This part carries one propeller motor of a spraying drone and joins it to the arm's pod; 960 are needed a year. Heights are from the pod's ledges, on the motor's axis. The pod grips it between two seats 92 mm apart, with M6 screws 30 mm either side of the axis at height 6. Two 35 x 10 bearings sit at heights 13 to 23 and 39 to 49, and a 37 x 5 rubber cap closes the bore below. The stator, bore 90, sits at 21 to 46. Three 8 mm lead sleeves pass at radius 55, at 19, 31 and 43 degrees from the arm's direction. The magnet can turns above height 15 and the bell above 53. Peak loads are 32 N m and 560 N of thrust, either way up, in spray and dust, and the windings need cooling air.

Bearings, stator and pod must share one axis, so I turn the base from 6061-T6 bar in two chuckings and mill the rest.

- **Bearings:** both seats are 35.02 mm, a sliding fit for bonding, with a 31 mm bore between them that leaves a shoulder for each outer ring.
- **Stator:** it is bonded on an 89.96 mm barrel. At peak, 32 N m / 45 mm = 711 N over 7,070 mm² of joint, only 0.1 MPa.
- **Pod:** the 124 mm flange is 12 thick, with two flats 92 apart. Four M6 threads enter the flats; 32 N m over 92 mm is 348 N a side, or 174 N a screw.
- **Air:** six windows run right through between radii 21.5 and 40.5, leaving 4 mm spokes. About 4 mm of wall remains round the bearings and 4.5 under the stator.

The flange ends at height 12, 3 mm below the turning can.

The model, in CadQuery:

```python
"""Motor base. z is measured from the arm's axis, 49 mm below the pod's ledges, so a height in the brief is z - 49; x points along the arm."""

import math
import cadquery as cq


def polar(radius, degrees):
    return radius * math.cos(math.radians(degrees)), radius * math.sin(math.radians(degrees))


PLINTH_Z, DECK_Z, PLINTH_FLAT = 49, 61, 46
STATOR_Z = 70
BELL_Z = 102
BASE_PROFILE = [(19, PLINTH_Z), (61.5, PLINTH_Z), (62, 49.5), (62, 60.5), (61.5, DECK_Z), (47.5, DECK_Z), (47.5, STATOR_Z), (44.98, STATOR_Z), (44.98, 97.5), (44.5, 98),
                (18, 98), (17.51, 97.5), (17.51, 87.95), (15.5, 87.95), (15.5, 72), (17.51, 72), (17.51, 61), (18.5, 60), (18.5, 49.5)]
BASE_WINDOWS, BASE_WINDOW_R, BASE_SPOKE = 6, (21.5, 40.5), 4  # cooling air
BASE_SCREW_X, BASE_SCREW_Z = 30, 55
SCREW_D, SCREW_CORE_D, SCREW_THREAD, SCREW_DEPTH = 6, 5, 13, 15
PHASE_AT = [polar(55, a) for a in (19, 31, 43)]
PIN_SLEEVE_D = 8


def window(radii, count, spoke, corner):
    """One of count windows between two radii, centred on +x."""
    inner, outer = radii
    a_in, a_out = (180 / count - math.degrees(math.asin(spoke / 2 / r)) for r in radii)
    return (
        cq.Workplane("XY")
        .moveTo(*polar(inner, -a_in))
        .lineTo(*polar(outer, -a_out))
        .threePointArc((outer, 0), polar(outer, a_out))
        .lineTo(*polar(inner, a_in))
        .threePointArc((inner, 0), polar(inner, -a_in))
        .close()
        .extrude(BELL_Z)
        .edges("|Z")
        .fillet(corner)
    )


def side_holes():
    """The four tapped holes in the plinth's flats, each with a drill point."""
    r, core = SCREW_D / 2, SCREW_CORE_D / 2
    point = core * math.tan(math.radians(20))
    return (
        cq.Workplane("XY", origin=(BASE_SCREW_X, PLINTH_FLAT, BASE_SCREW_Z))
        .polyline([(0, 0), (r, 0), (r, -SCREW_THREAD), (core, -SCREW_THREAD), (core, -SCREW_DEPTH), (0, -SCREW_DEPTH - point)])
        .close()
        .revolve(360, (0, 0, 0), (0, 1, 0))
        .mirror("YZ", (0, 0, 0), union=True)
        .mirror("XZ", (0, 0, 0), union=True)
    )


base = cq.Workplane("XZ").polyline(BASE_PROFILE).close().revolve(360, (0, 0, 0), (0, 1, 0))

air = window(BASE_WINDOW_R, BASE_WINDOWS, BASE_SPOKE, 5.5)
for k in range(BASE_WINDOWS):
    base = base.cut(air.rotate((0, 0, 0), (0, 0, 1), 360 / BASE_WINDOWS * (k + 0.5)))

flats = (
    cq.Workplane("XY", origin=(0, 0, PLINTH_Z))
    .rarray(1, 70 + PLINTH_FLAT, 1, 2)
    .rect(140, 70 - PLINTH_FLAT)
    .extrude(STATOR_Z - PLINTH_Z)
)
lead_holes = (
    cq.Workplane("XY", origin=(0, 0, PLINTH_Z))
    .pushPoints(PHASE_AT)
    .circle(PIN_SLEEVE_D / 2)
    .extrude(DECK_Z - PLINTH_Z)
)
base = base.cut(flats).cut(side_holes()).cut(lead_holes)

result = base
```
